- Datum: outer face of a 6004 shaft bearing; z outward, mm.
- Job: join a track sprocket and its two rims to the drive shaft of a mobile robot.
- Shaft: 18 diameter, ending at z 38.5, with a key 6 wide, 32 long and round-ended, standing 2.5 proud. An end washer of 28 diameter pushes the hub against the bearing.
- Bearing's inner ring: 27 outside diameter. A fixed housing, 52 diameter, ends level with it and must not be touched.
- Wheel parts: 48 bore, stacked from z 9.5 to 39.5. Four M6 screws come from outside on a 70 circle at 45 degrees, and must not reach past z 1.
- Clocking pin: 5 diameter at radius 35, in line with the key.
- Loads: 47 N m, and 1200 N radially at z 24.5.
- Mud and water. 400 a year.

The stack of wheel parts needs a long pilot to centre on and a broad face to sit against. One turned piece in 6061-T6 gives both, and saves mass against steel.

The key decides whether aluminium will do. 47 N m at 9 mm radius is 5200 N; over 26 mm of straight key, 2.5 mm high, that presses at 80 MPa, well under the alloy's yield. The keyway is broached right through.

A boss of 26 mm, 1 mm high, touches only the bearing's inner ring and keeps the flange off the housing. The flange is 86 mm across and 8.5 mm thick, and tapped right through for the four M6 screws. The pilot is 47.7 mm, an easy fit in the 48 mm bores.

The hub ends at z 39.5, 1 mm beyond the shaft, so the end washer clamps the hub hard against the bearing. A 5 mm hole in line with the keyway grips the clocking pin.

The part in CadQuery (millimetres):

```python
"""Drive hub."""

import cadquery as cq

LEAD_IN = 0.5
MOULDED_PLAY = 0.3
COLLAR_D = 26
GROOVE_W = 22
PILOT_D, HUB_D, HUB_FLANGE, WHEEL_PCD, WHEEL_SCREWS = 48, 86, 8.5, 70, 4
DOWEL_D = 5
INSERT_L = 4
WEB_OUT = GROOVE_W / 2 + INSERT_L
HUB_BORE = 18
HUB_BOSS = 1
KEY_W = 6
KEYWAY = 2.8
HUB_L = HUB_BOSS + HUB_FLANGE + 2 * WEB_OUT
DOWEL = (WHEEL_PCD / 2, 0)


def keyway(bore, length):
    """DIN 6885 hub keyway, toward x."""
    return cq.Workplane("XY").box(bore / 2 + KEYWAY, KEY_W, length, centered=(False, True, False))


pilot, face = PILOT_D - MOULDED_PLAY, HUB_BOSS + HUB_FLANGE
flange = (
    cq.Workplane("XY", origin=(0, 0, HUB_BOSS))
    .circle(HUB_D / 2)
    .extrude(HUB_FLANGE)
    .edges("%CIRCLE")
    .chamfer(LEAD_IN)
)
spigot = (
    cq.Workplane("XY", origin=(0, 0, face))
    .circle(pilot / 2)
    .extrude(HUB_L - face)
    .faces(">Z")
    .edges()
    .chamfer(LEAD_IN)
)
hub = (
    cq.Workplane("XY")
    .circle(COLLAR_D / 2)
    .extrude(HUB_BOSS)
    .union(flange)
    .union(spigot)
    .faces(">Z")
    .workplane(origin=(0, 0, 0))
    .hole(HUB_BORE)
    .edges(cq.selectors.RadiusNthSelector(0))
    .chamfer(LEAD_IN)
    .cut(keyway(HUB_BORE, HUB_L))
)
hub = (
    hub.faces(">Z")
    .workplane(origin=(0, 0, 0))
    .polarArray(WHEEL_PCD / 2, 45, 360, WHEEL_SCREWS)
    .hole(6)
    .pushPoints([DOWEL])
    .hole(DOWEL_D)
)

result = hub
```
